We need the cross-member that hangs under a patrol robot's frame and carries the pivots of both axles. Datum: mid-length, on its axis; x right, z up.

- Two posts of 30 mm square steel tube, cut to suit, are welded to its top at x = ±100.
- Four steel pivot plates, 4 mm thick and 52 mm high, are cut to pass over it and welded on, with mid-planes at x = ±77.7 and ±122.3. Their pivots lie 60 mm ahead of and behind the axis.
- A belly plate bears on its underside at z = −15, held by two M6 screws from below at x = ±15.
- The battery tray's underside is at z = +26.

Each side's pivots push up to 480 N vertically, at worst on one end only. Road spray reaches it. We build 60 a year.

One pivot loaded alone twists the member by 480 N × 60 mm = 29 N m, so I want a closed section. A 30 × 30 × 2 mm square tube in S235 sees 29,000 / (2 × 28² × 2) = 9 MPa. It matches the posts' width, puts its underside at z = −15 and stays 11 mm below the tray.

It is sawn to 270 mm. The outer pivot plates end at x = 124.3, which leaves 10.7 mm of tube beyond them for the weld.

A 2 mm wall is too thin for an M6 thread, so the lower wall gets two 9 mm holes for rivet nuts, 15 mm either side of the middle. The ends stay open, so it needs no vent for welding. It is powder coated with the frame. The powder reaches only a little way into the open ends, which would leave the middle of the bore bare to the spray, so cavity wax is sprayed in from both ends after coating. This waits until the belly plate's screws are in, to keep the wax out of the nuts' threads.

The part in FreeCAD (millimetres):

```python
"""Keel. The origin is the middle of its left end; z runs along it to the right, x points down and y forward."""

import FreeCAD as App
import Part
from FreeCAD import Vector

RIGHT = Vector(1, 0, 0)
SIDES = (1, -1)  # right, left
TUBE = 30
TUBE_WALL = 2
KEEL_HALF = 135
RIVET_NUT_D = 9
BELLY_SCREW_X = 15


def rounded_bar(size, length, radius):
    bar = Part.makeBox(size, size, length, Vector(-size / 2, -size / 2, 0))
    corners = [e for e in bar.Edges if abs(e.CenterOfMass.z - length / 2) < 0.001]
    return bar.makeFillet(radius, corners)


def square_tube(length, size=TUBE, wall=TUBE_WALL):
    outside = rounded_bar(size, length, wall + 1)
    bore = rounded_bar(size - 2 * wall, length, 1)
    return outside.cut(bore)


# After coating, and with the belly plate's screws in, cavity wax is sprayed into the bore from both ends.
length = 2 * KEEL_HALF
nuts = [KEEL_HALF + s * BELLY_SCREW_X for s in SIDES]

tube = square_tube(length)
for z in nuts:
    tube = tube.cut(Part.makeCylinder(RIVET_NUT_D / 2, TUBE, Vector(0, 0, z), RIGHT))

result = tube
Part.show(result)
```
